On this guitar the ends of the two sides stand in slots in the neck's block, and something must press each side forward against the slot's front wall until the glue has set, and fill the slot for good.

Measured from the guitar's centre line, the straight part of the slot runs from 9.5 mm to its open mouth at 31 mm. From the front wall to the rear wall it is 7.0 mm at 9.5 mm and 9.3 mm at the mouth, so the rear wall slants by 6°. The front wall is the heel, which narrows: it reaches about 30 mm from the centre line just under the soundboard, but only 14 mm at the back. The side takes up the front 3 mm, give or take 0.25 mm. Soundboard and back close the slot above and below, 85 mm apart. The piece goes in from the mouth and must not stick out of it, as a lining follows close by. Two a guitar, so 10,000 a year.

A taper of 6° turns a push from the mouth into pressure on the side, and friction holds it while the glue sets. So the part is a plain wedge with one face flat on the side and the other on the slanted wall. Near the back only its nose presses the side on the heel, and the rest has nothing but the side in front of it, so it is pushed home firmly and not hammered, which could bulge the side.

Its length comes from the tolerance of the side. A change of 0.25 mm in thickness moves the wedge 0.25/tan 6° = 2.4 mm along the slot. I make it 16.5 mm long, which leaves 2.5 mm free at each end: it can go deeper without leaving the straight wall, or sit shallower without passing the mouth. It is 4.3 mm thick at the nose and 6.0 mm at the tail.

The height is the full 85 mm, so the side is backed from soundboard to back. The section is the same all the way, so the wedges are sawn to length from moulded strip. Mahogany glues like the block around it. It doesn't match the block's movement in height, as the strip's grain runs up the slot and the block's along the neck: if the wood's moisture changes by 3%, the block moves about 85 × 3 × 0.2% = 0.5 mm and the wedge hardly at all. The side, of three veneers, keeps its height too, so the block's joint with it has the same to bear.

CAD program (FreeCAD, mm):

```python
"""Wedge."""

from math import cos, radians, tan
import FreeCAD as App
import Part
from FreeCAD import Vector

DEPTH = 90  # at heel and tail
TOP_T = BACK_T = 2.5
SIDE_T = 3  # three veneers
JOINT_W = 62
WEB_W, SLOT_W, WEDGE_ANGLE, WEDGE_DRAW = 12, 7, 6, 2.5  # the wedge may seat so much deeper or shallower
SIDE_START = (WEB_W + SLOT_W) / 2
INSIDE_H = DEPTH - TOP_T - BACK_T


def slot_back(x):
    """The slanted wall of the side's slot, on which the wedge bears."""
    return -SLOT_W / 2 * (1 + 1 / cos(radians(WEDGE_ANGLE))) - (x - SIDE_START) * tan(radians(WEDGE_ANGLE))


WEDGE_NOSE, WEDGE_TAIL = SIDE_START + WEDGE_DRAW, JOINT_W / 2 - WEDGE_DRAW
WEDGE_SECTION = [(WEDGE_NOSE, slot_back(WEDGE_NOSE)), (WEDGE_TAIL, slot_back(WEDGE_TAIL)), (WEDGE_TAIL, -SIDE_T), (WEDGE_NOSE, -SIDE_T)]

points = [Vector(x, y, -INSIDE_H / 2) for x, y in WEDGE_SECTION]
result = Part.Face(Part.makePolygon(points + points[:1])).extrude(Vector(0, 0, INSIDE_H))
Part.show(result)
```
